When the packer lets go, this spring closes a strap gripper and lifts the hand lever again. It sits round a loose bush, 17 mm across, on the gripper's shaft, in a room 14.1 mm long; one end rests on a fixed rib 13.5 mm below the axis and 12 mm behind it, the other pushes a 4 mm peg 17.5 mm from the axis, which stands at 78 degrees above the rearward direction and swings 58 degrees down toward it in a squeeze. It should give about 0.6 Nm at rest and no more than 1.8 Nm at full squeeze, for at least 25,000 straps at two squeezes each, and 20,000 springs are needed a year.

Between 0.6 and 1.8 Nm over 58 degrees the rate can be about 20 Nmm a degree. Spring wire of 2.4 mm, with 4.4 turns at a mean diameter of 21 mm once fitted, gives that. It is fitted with 30 degrees of preload and ends at 88 degrees, or 1.77 Nm. The program draws it as fitted, so the free spring must be wound 30 degrees short of that, to 4.32 turns and a mean diameter of 21.4 mm; wound as drawn, it would have no preload.

The squeeze winds the coil tighter. Its inside shrinks from 18.6 to about 17.9 mm, so it stays clear of the 17 mm bush. At a pitch of 2.5 mm the coil is 13.4 mm long and fits the room with a little to spare. Both tails are straight: one lies on the rib, the other against the peg, and neither needs a hook.

Bending stress at full squeeze is about 1300 MPa, or 1430 on the inside of the coil. That is high, and the life is finite; I estimate 40,000 straps, to be proved on a cycling rig, where the 25,000 straps asked for take 50,000 squeezes.

CAD program (CadQuery, mm):

```python
"""Main spring, drawn as fitted at rest, not free. The origin is on the shaft's axis, X points rearward and Y up."""

from math import acos, cos, degrees, radians, sin
import cadquery as cq


def polar(r, angle, about=(0, 0)):
    return about[0] + r * cos(radians(angle)), about[1] + r * sin(radians(angle))


AXIS_H = 26.5
LEG_AT = (47, AXIS_H)
REST = 36
ARM_LOW = 9
RELEASE_L = 46
ROLLER_D = 12
RELEASE_ANGLE = 90 + REST - degrees(acos((ARM_LOW - ROLLER_D / 2 + LEG_AT[0] * sin(radians(REST))) / RELEASE_L))
PEG_X = 17.5
PEG_D = 4
WIRE, SPRING_R, SPRING_PITCH, SPRING_FROM, FIXED_TAIL, MOVING_TAIL = 2.4, 10.5, 2.5, 8.6, 15.4, 14.5
SPRING_IN = 263.1
SPRING_OUT = RELEASE_ANGLE + degrees(acos((SPRING_R + (WIRE + PEG_D) / 2) / PEG_X))
SPRING_WRAP = 4 * 360 + SPRING_IN - SPRING_OUT


def spring_line():
    """The main spring's wire, from the tail on the rib to the tail on the peg."""
    helix = cq.Wire.makeHelix(SPRING_PITCH, SPRING_PITCH * SPRING_WRAP / 360, SPRING_R)
    place = (
        cq.Location((0, 0, SPRING_FROM))
        * cq.Location((0, 0, 0), (0, 0, 1), SPRING_IN)
        * cq.Location((0, 0, 0), (1, 0, 0), 180)
    )
    coil = helix.moved(place).Edges()[0]
    start, end = coil.startPoint(), coil.endPoint()
    first = start + cq.Vector(*polar(FIXED_TAIL, SPRING_IN + 90))
    last = end + cq.Vector(*polar(MOVING_TAIL, SPRING_OUT - 90))
    return cq.Wire.assembleEdges([cq.Edge.makeLine(first, start), coil, cq.Edge.makeLine(end, last)])


wire = spring_line()
tail = wire.Edges()[0]
spring = (
    cq.Workplane(cq.Plane(origin=tail.startPoint(), normal=tail.endPoint() - tail.startPoint()))
    .circle(WIRE / 2)
    .sweep(cq.Workplane(obj=wire), isFrenet=True, transition="transformed")
)

result = spring
```
